Behind a robot's elbow a belt drive must be closed in, and the wire feeder hangs on whatever closes it. The housing's rear face is the datum. Its outline joins a radius of 84 mm round the forearm axis to one of 56 mm round the motor axis, 119.5 mm to the side. M5 threads lie at 45° on a 158 mm circle round the forearm axis, with two more 40 mm beyond the motor axis, 27 mm above and below it. Pulleys and screw heads stand out 25 mm. A fixed Ø34 tube enters on the forearm axis, held by three M4 screws on a 46 mm circle. The feeder's flat bracket lies on the back, over the four screws of the circle: 5.5 kg with the feeder, centred 190 mm behind that back. On the side away from the motor, a clip holds a Ø20 cable. Make 300 yearly.

The cover is a structural part, because the feeder's weight passes through it into the housing. It is sand cast in A356-T6: a dish with a 6 mm back and side walls of 5 to 7 mm, cheap to pattern at 300 a year and stiffer than sheet.

Its back is 34 mm behind the housing, which leaves about 3 mm between the inner wall and the pulley's screw heads. Rim and back are both milled, so the bracket sits parallel to the housing.

Six bosses run the full depth round the screws. The four long screws clamp bracket, boss and housing in one stack, and the thin back is not bent. The feeder's moment is 5.5 × 9.81 × 0.19 = 10 N m. Over screws 112 mm apart that is about 50 N each, so M5 is ample even when the arm jerks.

The back is bored for the tube and tapped M4 round it. A pad on the side takes the M5 screw of the cable clip.

Two of the bosses stand out of the outline. On the side away from the motor the plain outline would leave 2.2 mm of metal outside the Ø5.5 screw holes at the back and only 1.4 mm at the rim, and the outline of a sand casting can lie 1 mm out. So the outside is built out by 3 mm round these two screws, over the full depth, which leaves 4.4 mm at the rim, and 3.6 mm inside its chamfer.

The milled outer edge of the back would be sharp to the hand, so it has a 0.8 mm chamfer, which stops just short of the inside corners beside pads and bosses. The few millimetres left there, and the two short sides of the clip's pad, which the cutter leaves out, are broken with a file. The two bosses stand 2 mm out past the housing, and their edge at the rim is chamfered too.

The model, in FreeCAD:

```python
"""Elbow cover. The housing's rear face is at x = 56 and the cover lies behind it, toward -x; the forearm axis is at y = 0, z = 195, and the motor lies toward +y."""

import math
import FreeCAD as App
import Part
from FreeCAD import Vector

X, Y = Vector(1, 0, 0), Vector(0, 1, 0)


def on(at, axis, x_dir=Y):
    """The plane at a point, square to an axis."""
    return App.Placement(at, App.Rotation(x_dir, axis.cross(x_dir), axis, "ZXY"))


def ring(at, axis, count, circle, start=0):
    """The points of a bolt circle."""
    turns = [math.radians(start + 360 * k / count) for k in range(count)]
    return [on(at, axis).multVec(Vector(circle / 2 * math.cos(a), circle / 2 * math.sin(a), 0)) for a in turns]


def belt_span(teeth, small, large):
    """The distance between the pulleys of an endless toothed belt."""
    free, step = BELT_PITCH * (teeth - (small + large) / 2), BELT_PITCH * (large - small) / math.pi
    return (free + math.sqrt(free**2 - 2 * step**2)) / 4


DRAFT = 1.5
STOCK = 3  # machining allowance of the clip's pad; rim and back have 2
EDGE_BREAK, BREAK_OFFSET = 0.8, 1.5  # the chamfer for edges that a hand meets, and how far outside the edge the cutter's point runs
ELBOW_OFFSET = 195
BELT_PITCH = 3
J4_BELT = (140, 48, 72)
BARREL_R = 84
BARREL_REAR = 56
J4_MOTOR_Y = belt_span(*J4_BELT)
EAR_R = 56
BARREL_PAD_Z = ELBOW_OFFSET + BARREL_R + 9
COVER_CIRCLE = 158
COVER_SCREWS = [*ring(Vector(BARREL_REAR, 0, ELBOW_OFFSET), -X, 4, COVER_CIRCLE, 45),
                *[Vector(BARREL_REAR, J4_MOTOR_Y + 40, ELBOW_OFFSET + z) for z in (-27, 27)]]
SCREW_CLEAR = 5.5
SIDE_SCREWS, SIDE_BOSS_R = COVER_SCREWS[1:3], 8.1  # the two screws away from the motor, and the radius at the back of the bosses that build the outside out round them
ELBOW_COVER_X, ELBOW_COVER_WALL = 22, 6
GUARD_D = 34
GUARD_CIRCLE = 46
GUARD_SCREWS = ring(Vector(ELBOW_COVER_X, 0, ELBOW_OFFSET), -X, 3, GUARD_CIRCLE, 90)
FEEDER_CLIP_AT = Vector(36, -BARREL_R - 1, ELBOW_OFFSET - 26)


def point(edge, t):
    """The point at a fraction of an edge."""
    return edge.valueAt(edge.FirstParameter + t * (edge.LastParameter - edge.FirstParameter))


def tangent(edge, t):
    return edge.tangentAt(edge.FirstParameter + t * (edge.LastParameter - edge.FirstParameter))


def line(start, end):
    return Part.LineSegment(start, end).toShape()


def arc(plane, center, radius, start, end):
    """An arc on a plane, between two angles in degrees."""
    turns = [math.radians(a) for a in (start, (start + end) / 2, end)]
    return Part.Arc(*[plane.multVec(center + Vector(radius * math.cos(a), radius * math.sin(a), 0)) for a in turns]).toShape()


def outline_edges(plane, height, x0, x1, y0, y1, radius, inset=0):
    """A rounded oblong at a height over a plane, moved inward by inset."""
    left, right, low, high = x0 + radius, x1 - radius, y0 + radius, y1 - radius
    centers = [(left, low), (right, low), (right, high), (left, high)]
    arcs = [arc(plane, Vector(x, y, height), radius - inset, 180 + 90 * k, 270 + 90 * k) for k, (x, y) in enumerate(centers)]
    edges = []
    for corner, following in zip(arcs, arcs[1:] + arcs[:1]):
        edges += [corner, line(point(corner, 1), point(following, 0))]
    return edges


def prism(plane, start, end, *oblong):
    """An oblong raised from start to end along the plane's normal; it narrows toward the end by its draft."""
    inset = (end - start) * math.tan(math.radians(DRAFT))
    return Part.makeLoft([Part.Wire(outline_edges(plane, start, *oblong)),
                          Part.Wire(outline_edges(plane, end, *oblong, inset))], True, True)


def chips(axis, edges):
    """What a chamfer takes off each edge, and where it runs out at the ends of the run. Seen from the spindle, the metal lies on the right of the edges."""
    deep = EDGE_BREAK + BREAK_OFFSET

    def cutter(edge, t):
        return point(edge, t) + axis.cross(tangent(edge, t)) * BREAK_OFFSET

    def wedge(edge, t):
        at, inward = cutter(edge, t), tangent(edge, t).cross(axis)
        corners = [at - axis * deep, at + axis, at + axis + inward * (deep + 1)]
        return Part.Face(Part.makePolygon(corners + corners[:1]))

    taken = []
    for edge in edges:
        if isinstance(edge.Curve, Part.Circle):
            angle = math.degrees(edge.Length / edge.Curve.Radius)
            taken.append(wedge(edge, 0).revolve(edge.Curve.Center, edge.Curve.Axis, angle))
        else:
            taken.append(wedge(edge, 0).extrude(point(edge, 1) - point(edge, 0)))
    for edge, t, side in ((edges[0], 0, -1), (edges[-1], 1, 1)):
        taken.append(wedge(edge, t).revolve(cutter(edge, t), axis * side, 90))
    return taken


def teardrop(x, inset=0):
    """The outline round the forearm axis and the motor axis, moved inward by inset."""
    large, small = BARREL_R - inset, EAR_R - inset
    lean = math.asin((large - small) / J4_MOTOR_Y)

    def at(y, r, side):
        return Vector(x, y + r * math.sin(lean), ELBOW_OFFSET + side * r * math.cos(lean))

    return [Part.Arc(at(0, large, 1), Vector(x, -large, ELBOW_OFFSET), at(0, large, -1)).toShape(),
            line(at(0, large, -1), at(J4_MOTOR_Y, small, -1)),
            Part.Arc(at(J4_MOTOR_Y, small, -1), Vector(x, J4_MOTOR_Y + small, ELBOW_OFFSET), at(J4_MOTOR_Y, small, 1)).toShape(),
            line(at(J4_MOTOR_Y, small, 1), at(0, large, 1))]


def elbow_cover_body():
    back, rim = ELBOW_COVER_X - 2, BARREL_REAR + 2
    floor = ELBOW_COVER_X + ELBOW_COVER_WALL
    shell = Part.makeLoft([Part.Wire(teardrop(back)), Part.Wire(teardrop(rim, 0.9))], True, True)
    room = Part.makeLoft([Part.Wire(teardrop(floor, 7)), Part.Wire(teardrop(rim + 1, 6))], True, True)
    room = room.makeFillet(3, [e for e in room.Edges if e.CenterOfMass.x < floor + 0.01])

    plane = on(Vector(0, 0, 0), X)
    outside = [
        prism(plane, back, ELBOW_COVER_X + 20, -38, 38, ELBOW_OFFSET + 60, BARREL_PAD_Z, 3),
        prism(plane, back, FEEDER_CLIP_AT.x + 10, FEEDER_CLIP_AT.y - STOCK, -70, FEEDER_CLIP_AT.z - 9, FEEDER_CLIP_AT.z + 9, 3),
    ]
    for p in SIDE_SCREWS:
        boss = Part.makeCone(SIDE_BOSS_R, SIDE_BOSS_R - 1, rim - back)
        boss.Placement = on(Vector(back, p.y, p.z), X)
        outside.append(boss)

    inside = []
    core = Part.Face(Part.Wire(teardrop(back, 3))).extrude(X * 50)
    for p in COVER_SCREWS:
        outward = p - Vector(p.x, J4_MOTOR_Y if p.y > BARREL_R else max(p.y - 14, 0), ELBOW_OFFSET)
        boss = prism(on(p, X, outward), ELBOW_COVER_X + 2 - p.x, 2, -6.5, 20, -8, 8, 7)
        inside.append(boss.common(core))
    return shell.multiFuse(outside).cut(room).multiFuse(inside)


def elbow_cover_breaks():
    """The outer edge of the back, short of the inside corners beside pads and bosses and without the short sides of the clip's pad, which are filed, and the edge of the side bosses at the rim."""
    barrel, below, tip, above = teardrop(ELBOW_COVER_X, 0.05)

    def part_of_barrel(a, b):
        return Part.Arc(point(barrel, a), point(barrel, (a + b) / 2), point(barrel, b)).toShape()

    upper_pad = outline_edges(on(Vector(0, 0, 0), X), ELBOW_COVER_X, -38, 38, ELBOW_OFFSET + 80, BARREL_PAD_Z, 3, 0.05)[3:]  # its two sides and its top
    clip_pad = [Vector(ELBOW_COVER_X, FEEDER_CLIP_AT.y, FEEDER_CLIP_AT.z + z) for z in (9, -9)]
    breaks = [(-X, [part_of_barrel(0.75, 1), below, tip, line(point(above, 0), point(above, 0.8))]),  # motor end
              *[(-X, [part_of_barrel(*run)]) for run in ((0.21, 0.25), (0.32, 0.54), (0.63, 0.68))],  # side
              (-X, upper_pad),
              (-X, [line(*clip_pad)])]
    # side bosses
    for p, turn in zip(SIDE_SCREWS, (135, 225)):
        for axis, x, radius, middle in ((-X, ELBOW_COVER_X, SIDE_BOSS_R - 0.05, 360 - turn), (X, BARREL_REAR, SIDE_BOSS_R - 0.95, turn)):
            breaks.append((axis, [arc(on(Vector(x, p.y, p.z), -axis), Vector(0, 0, 0), radius, middle - 35, middle + 35)]))
    return breaks


cover = elbow_cover_body()

# rim, back and clip seat
cover = cover.common(Part.makeBox(BARREL_REAR - ELBOW_COVER_X, 300, 200, Vector(ELBOW_COVER_X, FEEDER_CLIP_AT.y, 100)))

# guard tube bore with its lead-in
guard_at, guard_r = Vector(ELBOW_COVER_X, 0, ELBOW_OFFSET), (GUARD_D + 0.2) / 2
holes = [Part.makeCylinder(guard_r, ELBOW_COVER_WALL + 1, guard_at, X),
         Part.makeCone(guard_r + 0.5, guard_r, 0.5, guard_at, X)]
# screw holes
holes += [Part.makeCylinder(SCREW_CLEAR / 2, BARREL_REAR - ELBOW_COVER_X + 1, Vector(ELBOW_COVER_X, p.y, p.z), X) for p in COVER_SCREWS]
# guard tube threads, M4
holes += [Part.makeCylinder(4 / 2, ELBOW_COVER_WALL + 1, p, X) for p in GUARD_SCREWS]
# clip thread, M5
holes.append(Part.makeCylinder(5 / 2, 15, FEEDER_CLIP_AT, Y))
cover = cover.cut(holes)

for axis, edges in elbow_cover_breaks():
    cover = cover.cut(chips(axis, edges))

result = cover.removeSplitter()
Part.show(result)
```
